- Closes the rear of a robot's column, facing the trays; 1,500 a year. Heights are from the floor, depths rearward from the seam with the front cover.
- Front cover: 240 wide, with a round top centred at 857. Bosses for 2.9 mm screws at x = ±75, height 919, and x = ±96, heights 835, 700, 480 and 350.
- Steel root plates at heights 558.3 and 786.3: faces 1.6 deep, tapped M4 at x = ±70.
- Tray arms: 25.4 round at x = ±97, same heights. Nut heads, 10 across, stand 1 proud on top. The cover goes on over them.
- Tray edges stand 19.5 deep.
- Gussets at the foot rise to 322 within x = ±53. The base cover hides everything below 332 within x = ±85; its round shoulder falls to 311 at the column's flanks, and to 274 right at the seam.
- A neck, 110 wide at its rear and up to 128 at the seam, leaves upward from 919.
- Food splashes, daily wiping; no payload.

Dishes stand right against this face, so it should be one smooth piece without ledges. It is moulded in ABS with 2.5 mm walls and parted at its flat rim.

The back bulges 17 mm, which leaves 2.5 to the trays. It is flat over the middle 90 mm and curves to the sides.

The arms are already in place when the cover goes on, so their holes must pass the nuts. A nut head's corners lie 14.6 mm from the arm's axis; the holes narrow to about 14.8 mm in radius at the outer face and clear them narrowly. Round each arm this leaves a ring about 2 mm wide, through which splashes would run into the column. A split collar of soft rubber, 3 mm thick, is squeezed into it once the cover is on, with its slit underneath. Its outer end is cut to the cover's slope, so it makes no ledge.

Four M4 screws hold the cover to the root plates. Ten tapping screws then draw the front cover to it. All sit in wells, so no head stands out. But the wells are 8 to 11 mm deep, and food that settled there would be out of a cloth's reach. Push-in caps of soft rubber close them, ten for mouths of 7.4 mm and four for 10.1 mm. The back slopes by 15° at the small mouths and by 7° at the large ones, where a flat cap would lie up to 2 mm out of flush at one side; so the caps' heads are moulded to these slopes, and each is turned to suit as it goes in. A notch 120 wide and 24 high at the foot clears the gussets, and the base cover hides it. It doesn't hide the foot's two outer corners: the foot ends at 302, and if the flanks ended there too, a wedge up to 2.4 mm wide would stay open below them beside the seam. So the flanks outside x = ±110 run on down to 280, which leaves a slit of 0.7 mm at most. They can't go lower: cable clips on the deck stand up to 278 in the right flank's way as the cover slides on along the arms. The motor driver, 296 high, would stand in the left flank's way, so it is fitted after the cover and must come off before it. The top is cut to the neck's outline with 0.3 mm to spare. The model still lacks the collars and the caps, which are parts of their own.

CAD program (CadQuery, mm):

```python
"""Column rear cover. Y runs up from the centre of the round top, 857 above the floor, and Z rearward from the seam."""

import math
import cadquery as cq

PLATE = 4.76
HEAVY_PLATE = 6.35
THIN_WALL = 2.5
DRAFT = 1.5
CLEAR = {3: 3.4, 4: 4.5, 5: 5.5, 6: 6.6, 8: 9}  # clearance holes, ISO 273
PILOT_CLEAR = 3.3
WELL_D = 9.5  # a sunk screw's pocket in a moulding
TRAY_Z = (356, 584, 812)  # top of each tray's floor
TRAY_DEPTH = 13
ARM_D = 25.4
ARM_X = 97
ARM_Z = [z - TRAY_DEPTH - ARM_D / 2 for z in TRAY_Z[1:]]
COLUMN_Y, COLUMN_Z = 194, 857
REAR_HALF, REAR_EDGE, REAR_FLAT, REAR_CROWN = 119, 3, 45, 17
REAR_FOOT_Z, GUSSET_NOTCH = 302, (120, 24)
FLANK_X, FLANK_FOOT_Z = 110, 280  # outside this x the cover runs lower, to close the corners beside the seam
FRONT_HALF = 120
COLUMN_SCREWS = [(s * x, z) for s in (-1, 1) for x, z in ((75, 919), (96, 835), (96, 700), (96, 480), (96, 350))]
NECK_Z, NECK_TOP, NECK_HALF, NECK_FLARE, NECK_DEPTH, NECK_TOP_DEPTH = 919, 979.5, 55, 0.3, 17.5, 30
SPINE_Y = COLUMN_Y + PLATE
ROOT_SCREW_X = 70
ROOT_Y = SPINE_Y - HEAVY_PLATE
SLOPE = math.tan(math.radians(DRAFT))


def turned(*points):
    """A solid of revolution about Z through (r, z) corners."""
    return cq.Workplane("XZ").polyline(points).close().revolve(360, (0, 0, 0), (0, 1, 0))


def peg(d, start, end):
    """A drafted round along Z: d across at start, narrowing toward end."""
    return turned((0, start), (d / 2, start), (d / 2 - abs(end - start) * SLOPE, end), (0, end))


def pad(width, length, corner, start, end):
    """A drafted, rounded block along Z: width by length at start, narrowing toward end."""
    less = abs(end - start) * SLOPE
    first = cq.Sketch().rect(width, length).vertices().fillet(corner)
    last = cq.Sketch().rect(width - 2 * less, length - 2 * less).vertices().fillet(corner - less)
    return (
        cq.Workplane("XY", origin=(0, 0, start))
        .placeSketch(first, last.moved(cq.Location((0, 0, end - start))))
        .loft(ruled=True)
    )


def well(d, mouth, floor, wall=0):
    """A screw's pocket, d across at its floor and opening toward its mouth; with a wall, the boss round it."""
    way = math.copysign(1, mouth - floor)
    shape = peg(d + 2 * wall + 2 * abs(mouth - floor) * SLOPE, mouth, floor - way * wall)
    return shape.rotate((0, 0, 0), (0, 0, 1), 90)


def set_at(places, shape):
    """A copy of a shape at each place."""
    return cq.Workplane("XY").pushPoints(places).eachpoint(lambda place: shape.val().moved(place))


def on_column(places):
    """(x, z) on the robot as places on a column cover."""
    return [(x, z - COLUMN_Z) for x, z in places]


def arch_radius(half, edge, flat, crown):
    return ((half - edge * SLOPE - flat) ** 2 + (crown - edge) ** 2) / (2 * (crown - edge))


def arch(half, edge, flat, crown, way, wall=0):
    """Half the section of a column cover, which bulges the given way along Z; with a wall, of the room inside."""
    radius = arch_radius(half, edge, flat, crown)
    x = half - edge * SLOPE - wall
    z = crown - radius + math.sqrt((radius - wall) ** 2 - (x - flat) ** 2)
    top = way * (crown - wall)
    wire = (
        cq.Workplane("XY")
        .moveTo(half - wall, 0)
        .lineTo(0, 0)
        .lineTo(0, top)
        .lineTo(flat, top)
        .tangentArcPoint((x, way * z), relative=False)
        .close()
        .val()
    )
    section = cq.Sketch().face(wire)
    if z > 2:
        section = section.vertices(cq.selectors.NearestToPointSelector((x, way * z, 0))).fillet(2)
    return section


def square_ends(bottom, top, way):
    """All between two heights on the robot, with ends that are drafted the given way along Z."""
    low, high, depth = bottom - COLUMN_Z, top - COLUMN_Z, 60
    return (
        cq.Workplane("YZ")
        .polyline([(low, 0), (high, 0), (high - depth * SLOPE, way * depth), (low + depth * SLOPE, way * depth)])
        .close()
        .extrude(FRONT_HALF + 10, both=True)
    )


def vault(section, bottom, way):
    """An arch run up from one height and on round the column's round end."""
    straight = cq.Workplane("XZ").placeSketch(section).extrude(COLUMN_Z - bottom + 5)
    round_end = cq.Workplane("XZ").placeSketch(section).revolve(180, (0, 0, 0), (0, 1, 0))
    return (
        straight.union(straight.mirror("YZ"))
        .union(round_end)
        .intersect(square_ends(bottom, NECK_TOP + 10, way))
    )


def neck_body(grow=0, past=0):
    """The neck's wedge, grown all round, and run on past its top end."""
    lean = (NECK_TOP_DEPTH - NECK_DEPTH) / (NECK_TOP - NECK_Z)
    half = NECK_HALF + grow * (1 - NECK_FLARE)
    sections = []
    for z in (NECK_Z - 5, NECK_TOP + 10):
        depth = NECK_DEPTH + lean * (z - NECK_Z) + grow
        foot = half + NECK_FLARE * depth
        section = (
            cq.Sketch()
            .polygon([(foot, 0), (half, depth), (-half, depth), (-foot, 0), (foot, 0)])
            .vertices(">Y")
            .fillet(4 + grow)
        )
        sections.append(section.moved(cq.Location((0, 0, COLUMN_Z - z))))
    wedge = cq.Workplane("XZ").placeSketch(*sections).loft(ruled=True)
    return wedge.intersect(square_ends(NECK_Z - grow, NECK_TOP + past, 1))


REAR_ARCH = (REAR_HALF, REAR_EDGE, REAR_FLAT, REAR_CROWN, 1)
ROOT_SCREWS = [(x, z) for z in ARM_Z for x in (-ROOT_SCREW_X, ROOT_SCREW_X)]
REAR_WELLS = [(COLUMN_SCREWS, 7, THIN_WALL, PILOT_CLEAR), (ROOT_SCREWS, WELL_D, COLUMN_Y - ROOT_Y + THIN_WALL, CLEAR[4])]  # places, width, floor, hole; push-in caps close them

skin = vault(arch(*REAR_ARCH), FLANK_FOOT_Z, 1)
for places, d, floor, _ in REAR_WELLS:
    skin = skin.cut(set_at(on_column(places), well(d, REAR_CROWN + 1, floor)))

room = vault(arch(*REAR_ARCH, THIN_WALL), FLANK_FOOT_Z - 5, 1)
for places, d, floor, _ in REAR_WELLS:
    room = room.cut(set_at(on_column(places), well(d, REAR_CROWN + 1, floor, THIN_WALL)))

cover = skin.cut(room)
for places, _, floor, hole in REAR_WELLS:
    cover = cover.cut(cq.Workplane("XY").pushPoints(on_column(places)).circle(hole / 2).extrude(floor))
arms = on_column([(x, z) for z in ARM_Z for x in (-ARM_X, ARM_X)])
cover = cover.cut(set_at(arms, peg(ARM_D + 5, 0, REAR_CROWN)))  # they pass over the arms' nuts; split collars close them
notch = pad(GUSSET_NOTCH[0], 2 * GUSSET_NOTCH[1], 5, 0, REAR_CROWN + 1)
cover = cover.cut(notch.translate((0, REAR_FOOT_Z - COLUMN_Z, 0)))
foot = pad(2 * FLANK_X, 2 * (REAR_FOOT_Z - FLANK_FOOT_Z), 2, 0, REAR_CROWN + 1)
cover = cover.cut(foot.translate((0, FLANK_FOOT_Z - COLUMN_Z, 0)))  # only the flanks run on below the foot
cover = cover.cut(neck_body(0.3, 5))

result = cover
```
